Links a robot's elbow column to the forearm below, and covers two motors. 150 a year, IP54.

Datum: forearm's top face z = 0, elbow axis, x toward the tool.
- Column foot at z = 77: Ø104, pilot Ø84 with a cable liner's lip under it (4.5 mm deep together), twelve M3 screws on Ø96, the first on the x axis, a Ø4 dowel on the same circle at (−46.4, −12.4), an O-ring of 87 mm bore. Cables coil through Ø81.
- Forearm: M4 screws from below at (−29.5, ±26.5), (32, ±38), (137, ±36); Ø4 dowels at (−47.5, 0) and (95, −39). An O-ring in its top face, in a groove 2 mm wide, seals under the housing's wall; its middle runs 2.75 mm inside the box's sides, 2.25 mm inside the barrel and 3.5 mm behind the front.
- Motors, 40 mm square: at x = 60 up to z = 62, at x = 2 up to z = 32. The first is plugged in from above, in front of it.
- A thin panel with sockets closes top and front; fingers must reach behind it.
- Load: 65 N·m torque, 70 N·m tilt.
- Room: x to 200, y ±57.

This is a box with a round end, open below, that must carry the whole forearm. Sand casting in A356 gives box, barrel and bosses in one piece; at 150 a year it suits better than cutting the box out of a block.

One core forms the inside. Walls are 5.5 mm at the sides and 8.5 mm round the barrel. The 9 mm deck takes the column's M3 threads, and its underside at z = 68 clears the taller motor by 6 mm. With 1° draft the barrel is still Ø104.3 at the top, enough for the column's foot.

A 67 × 47 mm hatch in the top and a 48 × 48 mm window in the front, which leans 16°, let fingers in. Both have rebates for foam gaskets.

The dowel at x = −47.5 fits a round hole. The other enters a slot that points at the first, so it only sets the angle. The screw bosses are 16 mm high for threads of 11 mm; chills freeze the thick ones first.

The part in build123d (millimetres):

```python
"""Motor housing. z = 0 is the forearm's top face, on the elbow axis; x points away from the tool, so the brief's x and y both change sign here."""

import math
from typing import NamedTuple
from build123d import *

HOUSING_H = 77
DRAFT = 1                                   # degrees, on all castings
LEAD_IN = 0.5                               # chamfer of a seat
BARREL_R, HOUSING_HALF, HOUSING_CORNER = 53.5, 47, 13
HOUSING_FRONT, HOUSING_SLOPE = -161.5, 16   # foot of the sloping face, from the elbow; its lean in degrees
ON_FLOOR = (Align.CENTER, Align.CENTER, Align.MIN)
PITCH = {3: 0.5, 4: 0.7, 5: 0.8, 6: 1}


def ring_of(count, diameter, start=0.0, x=0.0):
    """Points evenly spaced on a circle about (x, 0)."""
    turns = [math.radians(start + 360 * k / count) for k in range(count)]
    return [(x + diameter / 2 * math.cos(a), diameter / 2 * math.sin(a)) for a in turns]


def both_sides(*points):
    return [(x, way * y) for x, y in points for way in (1, -1)]


COLUMN_SPIGOT = 84
SPIGOT_H = 3
CAST_R = 2
HOUSING_WAY_D = 81
WAY_STOCK = 2
LINER_T = 1.5
LINER_SEAT = SPIGOT_H + LINER_T
HOUSING_DECK = 9
HOUSING_HATCH, HOUSING_WINDOW = (-133, -66, 47, 5), (16, 64, 48, 6)     # in the top, up the slope: from, to, width, corner
FOAM_REBATE = 1
FOAM_W = 3
FOAM_PLAY = 0.2
CORD, CORD_GROOVE = 1.5, (2, 1.15)          # O-rings are squeezed 23% and fill 77% of the groove
COLUMN_O_RING = 87


class Holes(NamedTuple):
    """Holes that start at height z and run down (way -1) or up (way 1)."""
    name: str
    at: list
    z: float
    way: int
    d: float
    depth: float
    kind: str = "drill"     # or tap, ream, spot (flat bottom), sink (countersink), mark (a drill's point)
    blind: bool = False


COLUMN_SCREWS, COLUMN_DOWEL = ring_of(12, 96), ring_of(1, 96, 15)
HOUSING_SCREWS, HOUSING_DOWELS = both_sides((29.5, 26.5), (-32, 38), (-137, 36)), [(47.5, 0), (-95, 39)]
DOWEL_SLOT = (5, 4, 7.5)                    # length, H8 width, depth: in the housing the second dowel only clocks
PANEL_TOP_SCREWS, PANEL_FRONT_SCREWS = both_sides((-127, 30), (-59, 30)), both_sides((10, 30), (70, 30))
HOUSING_HOLES = [
    Holes("forearm screws", HOUSING_SCREWS, 0, 1, 4, 11, "tap", True),
    Holes("forearm dowel", HOUSING_DOWELS[:1], 0, 1, 4, DOWEL_SLOT[2], "ream", True),
    Holes("column screws", COLUMN_SCREWS, HOUSING_H, -1, 3, 6, "tap", True),
    Holes("column dowel", COLUMN_DOWEL, HOUSING_H, -1, 4, 7, "ream", True),
    Holes("panel screws", PANEL_TOP_SCREWS, HOUSING_H, -1, 3, 5.5, "tap", True)]
FRONT_HOLES = Holes("panel screws", PANEL_FRONT_SCREWS, 0, -1, 3, 5.5, "tap", True)


def turned(profile, mode=Mode.ADD):
    """Revolves a profile of (radius, z) about Z, into the part that is being built."""
    with BuildSketch(Plane.XZ) as section:
        Polygon(*profile, align=None)
    revolve(section.sketch, Axis.Z, mode=mode)


def rounds(points, d, low, high, mode=Mode.ADD):
    """Upright cylinders between two heights."""
    with Locations(*[(x, y, low) for x, y in points]):
        Cylinder(d / 2, high - low, align=ON_FLOOR, mode=mode)


def cut_rounds(points, d, low, high):
    rounds(points, d, low, high, Mode.SUBTRACT)


AXIS = [(0, 0)]


def drilled_depth(holes):
    """How deep the drill's full diameter goes under a blind thread or a reamed hole."""
    return holes.depth + (1.6 * PITCH[holes.d] if holes.kind == "tap" else 0.6)


def drill_d(holes):
    return {"tap": holes.d - PITCH.get(holes.d, 0), "ream": holes.d - 0.2}.get(holes.kind, holes.d)


def drill(*patterns, on=Plane.XY):
    """Cuts hole patterns into the part that is being built."""
    for holes in patterns:
        r, core = holes.d / 2, drill_d(holes) / 2
        profile = [(0, -1), (r, -1), (r, holes.depth), (0, holes.depth)]
        if holes.kind == "sink":
            profile = [(0, 0), (r, 0), (0, r)]
        elif holes.kind == "mark":
            profile[-1] = (0, holes.depth + r * math.tan(math.radians(31)))
        elif holes.blind:
            deep = drilled_depth(holes)
            profile = [(0, 0), (r, 0), (r, holes.depth), (core, holes.depth), (core, deep), (0, deep + core * math.tan(math.radians(20)))]
        elif holes.kind != "spot":
            profile = [(0, 0), (r, 0), (r, holes.depth), (0, holes.depth)]
        with BuildPart(mode=Mode.PRIVATE) as tool:
            turned(profile)
        with Locations(*[on.location * Pos(x, y, holes.z) * Rot(90 - 90 * holes.way, 0, 0) for x, y in holes.at]):
            add(tool.part, mode=Mode.SUBTRACT)


def seat(x, d, z, depth, way):
    """Cuts a bore with a lead-in, from height z up or down."""
    with BuildPart(mode=Mode.PRIVATE) as tool:
        turned([(0, z), (d / 2 + LEAD_IN, z), (d / 2, z + way * LEAD_IN), (d / 2, z + way * depth), (0, z + way * depth)])
    with Locations((x, 0)):
        add(tool.part, mode=Mode.SUBTRACT)


def slab(sketch, low, high, mode=Mode.ADD):
    """Extrudes a plan between two heights."""
    extrude(Pos(0, 0, low) * sketch, high - low, dir=(0, 0, 1), mode=mode)


def rounded_plan(x0, x1, width, corner, y=0.0):
    with BuildSketch() as sketch:
        with Locations(((x0 + x1) / 2, y)):
            RectangleRounded(x1 - x0, width, corner)
    return sketch.sketch


def framed(opening, margin=0.0):
    """Plan of an opening (from, to, width, corner), with a margin all round."""
    x0, x1, width, corner = opening
    return rounded_plan(x0 - margin, x1 + margin, width + 2 * margin, corner + margin)


def ring_plan(outer, inner, x=0.0):
    with BuildSketch() as sketch:
        with Locations((x, 0)):
            Circle(outer / 2)
            Circle(inner / 2, mode=Mode.SUBTRACT)
    return sketch.sketch


def disc_plan(d, x):
    with BuildSketch() as sketch:
        with Locations((x, 0)):
            Circle(d / 2)
    return sketch.sketch


def o_ring_groove(bore, z, way, x=0.0):
    width, depth = CORD_GROOVE
    slab(ring_plan(bore + CORD + width, bore + CORD - width, x), *sorted((z, z + way * depth)), Mode.SUBTRACT)


def front_plane():
    """The motor housing's sloping face: x up the slope, z out of it."""
    lean = math.radians(HOUSING_SLOPE)
    return Plane((HOUSING_FRONT, 0, 0), x_dir=(math.sin(lean), 0, math.cos(lean)), z_dir=(-math.cos(lean), 0, math.sin(lean)))


def housing_skin(inset=0.0, barrel_inset=0.0, low=0.0, high=HOUSING_H, front=1.5):
    """The motor housing: a drafted barrel and a box whose sloping front stands that far out of its finished face."""
    lean = math.tan(math.radians(DRAFT))
    with BuildPart() as part:
        with BuildSketch(Plane.YZ):
            Polygon(*[(way * (HOUSING_HALF - inset - z * lean), z) for way, z in ((1, low), (1, high), (-1, high), (-1, low))], align=None)
        extrude(amount=HOUSING_FRONT - 20)
        split(bisect_by=front_plane().offset(front), keep=Keep.BOTTOM)
        fillet(part.faces().sort_by(Axis.X)[0].edges().sort_by(Axis.Y)[::3], HOUSING_CORNER - inset)
        with Locations((0, 0, low)):
            Cone(*[BARREL_R - barrel_inset - z * lean for z in (low, high)], high - low, align=ON_FLOOR)
    return part.part


def housing_openings():
    """Plans of what the core leaves open under the panel and under the column."""
    return framed(HOUSING_HATCH, -WAY_STOCK), disc_plan(HOUSING_WAY_D - 2 * WAY_STOCK, 0)


def housing_core(beyond=1.0):
    """The room in the motor housing"""
    with BuildPart() as part:
        add(housing_skin(5.5, 8.5, -beyond, HOUSING_H - HOUSING_DECK, -9))
        fillet(part.edges().group_by(Axis.Z)[-1], CAST_R)
        with BuildSketch() as bosses:
            for x, y in HOUSING_SCREWS + HOUSING_DOWELS:
                out = Vector(x, y).normalized() if x > 0 else Vector(0, math.copysign(1, y))
                SlotCenterPoint(Vector(x, y) + out * 6, (x, y), 11)
        slab(bosses.sketch, -beyond, 16, Mode.SUBTRACT)
        for way in housing_openings():
            slab(way, HOUSING_H - HOUSING_DECK - 1, HOUSING_H + beyond)
    return part.part


HOUSING_EDGE = HOUSING_FRONT + HOUSING_H * math.tan(math.radians(HOUSING_SLOPE))
EDGE_RELIEF = 1


def rebate_round(opening):
    return framed(opening, FOAM_W + 2 * FOAM_PLAY)


def dowel_slot_plan():
    """It points at the first dowel, and takes up the scatter of their distance."""
    fixed, clocking = (Vector(*at) for at in HOUSING_DOWELS)
    with BuildSketch() as sketch:
        with Locations(clocking):
            SlotOverall(*DOWEL_SLOT[:2], rotation=math.degrees(math.atan2((fixed - clocking).Y, (fixed - clocking).X)))
    return sketch.sketch


with BuildPart() as part:
    add(housing_skin())
    add(housing_core(), mode=Mode.SUBTRACT)
    split(bisect_by=front_plane(), keep=Keep.BOTTOM)
    split(bisect_by=Plane((HOUSING_EDGE + EDGE_RELIEF, 0, HOUSING_H), z_dir=(1, 0, -1)))     # room for the panel's bend
    extrude(front_plane() * framed(HOUSING_WINDOW), -11, mode=Mode.SUBTRACT)
    extrude(front_plane() * rebate_round(HOUSING_WINDOW), -FOAM_REBATE, mode=Mode.SUBTRACT)
    slab(rebate_round(HOUSING_HATCH), HOUSING_H - FOAM_REBATE, HOUSING_H, Mode.SUBTRACT)
    slab(framed(HOUSING_HATCH), HOUSING_H - HOUSING_DECK - 1, HOUSING_H, Mode.SUBTRACT)     # milled, 2.5 mm clear of the user socket
    cut_rounds(AXIS, HOUSING_WAY_D, HOUSING_H - HOUSING_DECK - 1, HOUSING_H)
    seat(0, COLUMN_SPIGOT, HOUSING_H, LINER_SEAT, -1)
    o_ring_groove(COLUMN_O_RING, HOUSING_H, -1)
    slab(dowel_slot_plan(), 0, DOWEL_SLOT[2], Mode.SUBTRACT)
    drill(*HOUSING_HOLES)
    drill(FRONT_HOLES, on=front_plane())

result = part.part
```
